Four lead-acid blocks stand side by side in a farm carrier's battery box, 25 kg in all, and form a flat top 310 mm long and 181 mm wide. This part holds them down over bumps, against an upward force equal to their weight, between two upright M6 rods 336 mm apart on the row's middle line. Live terminals 14 mm across stand in two rows, 72 mm either side of that line, and must stay well clear of it; dealers take it off to change a block. 600 are made a year.

The rods stand outside the row, so the clamp works as a beam. Half the load, 122 N, on a lever of 168 - 77 mm makes 11 N m at the middle.

A flat strip 40 x 1.5 mm would see over 700 MPa and bend. With 15 mm flanges folded up along both edges, the same sheet has about 177 mm³ and sees 62 MPa. So it is a channel in 1.5 mm DC01, laser-cut and folded, 360 mm long.

The web lies down, flat on all four blocks, and the sharp flange edges point away from their cases. At 40 mm wide it stays 45 mm from the nearest terminal. Two 6.6 mm holes, 336 mm apart, drop over the rods, and the nuts sit inside the channel, where a socket reaches them. It is powder-coated by itself, as it has to come out.

The model, in CadQuery:

```python
"""Battery clamp. A channel that lies on the four blocks"""

import cadquery as cq

SHEET = 1.5
BEND_R = 1.5
ROD_PITCH = 336
CLAMP = (40, 15, 360)
CLEAR = {3: 3.4, 4: 4.5, 6: 6.6, 8: 9, 10: 11, 16: 17.5}  # clearance holes
UP = (True, True, False)


wide, high, long = CLAMP
inside = (
    cq.Workplane("XY", origin=(0, 0, SHEET))
    .box(wide - 2 * SHEET, long, high, centered=UP)
    .edges("|Y and <Z")
    .fillet(BEND_R)
)
clamp = (
    cq.Workplane("XY")
    .box(wide, long, high, centered=UP)
    .edges("|Y and <Z")
    .fillet(BEND_R + SHEET)
    .cut(inside)
    .faces("<Z")
    .workplane(origin=(0, 0, 0))
    .pushPoints([(0, -ROD_PITCH / 2), (0, ROD_PITCH / 2)])
    .hole(CLEAR[6])
)

result = clamp
```
